Behind each front wheel of a field vehicle hang cable loops that need shelter from thrown mud and stones.

- Datum: the vehicle's centre plane x = 0, floor z = 0. The shield stands across the vehicle, 440 mm behind the wheel's steering axis.
- It can be welded to a spar's underside at z = 1020, from x = 440 to 520 with both edges rounded by 8 mm, and to an upright sheet at x = 520, from z = 823 up.
- The loops hang further back, between x = 305 and 400, from z = 1220 at the inner end and 1300 at the outer down to z = 960.
- All this is at the narrowest track. The spar, the upright sheet, the wheel and the loops' outer ends move out together by up to 400 mm; the loops' inner ends stay at x = 305.
- The steered tyre sweeps a radius of 420 mm about its axis at z = 412, and 353 mm at z = 640.
- A lifting frame passes up and down at x = 307 and less.
- A push of 50 N by hand must not bend it for good.
- Ten a year, one for each side.

At axle height the turning tyre would come within 19 mm of the sheet, too little with mud on the lugs. I stop it at z = 640, where 85 mm is left. Inward it ends at x = 330, 23 mm from the lifting frame. At the narrowest track the last 25 mm of the loops' width stays uncovered; that is the price of the moving frame. At the widest the sheet begins only at x = 730, and 425 mm of their width lies bare; above z = 1020 they are open at any track. So the sheet alone doesn't shelter them, and I ask the cables' designer for sleeves of woven nylon over the loops' whole free length: 260 mm down, 95 mm across and 340 mm up, so about 0.7 m each, for cables 6 to 14 mm thick, and tied at both ends. The model still lacks these sleeves, and they must be on before the vehicle drives in mud or stones: until then the loops aren't sheltered.

It is 2 mm S355, welded to the spar over 64 mm of its top edge, between the spar's rounded edges, and to the upright sheet from z = 823 up. A 50 N push at the inner edge, 190 mm from the upright weld, bends a strip 197 mm high with 9.5 N m: 72 MPa, so it springs back.

The lower inner corner is cut off at a slant, and the inner corners are rounded by 20 to 30 mm. The sheet is flat with no folds or holes, so the same laser-cut blank, turned over, serves the other side.

CAD program (CadQuery, mm):

```python
"""Arch wall, drawn lying flat: x is the brief's x, y the height above the floor, and z points forward from the middle of the sheet."""

import cadquery as cq

LEG_TOP = 891
HEAD_T = 25
SPIGOT_L = 3
GEAR_HUB = (248, 180, 12)
GEAR_W = 30
GEAR_Z = LEG_TOP + HEAD_T + GEAR_HUB[2]
SLEW_Z = GEAR_Z + GEAR_W
SLEW_H = 45
DECK_Z, DECK_T = SLEW_Z + SLEW_H - SPIGOT_L, 20  # underside and thickness of the plate between the wheel's steering and the spar
SPAR = (80, 140, 5, 8)
SPAR_X = 480
SPAR_IN, SPAR_OUT, SPAR_Z = SPAR_X - SPAR[0] / 2, SPAR_X + SPAR[0] / 2, DECK_Z + DECK_T
WALL_T = 2
ARCH_WALL = (-470, 330, 640)

_, inner, foot = ARCH_WALL
wall = (
    cq.Workplane("XY")
    .polyline([(SPAR_OUT, foot), (SPAR_OUT, SPAR_Z), (inner, SPAR_Z), (inner, foot + 140), (SPAR_IN, foot)])
    .close()
    .extrude(WALL_T / 2, both=True)
)
for x, y, radius in ((inner, SPAR_Z, 20), (inner, foot + 140, 30), (SPAR_IN, foot, 20)):
    wall = wall.edges(cq.selectors.NearestToPointSelector((x, y, 0))).fillet(radius)

result = wall
```
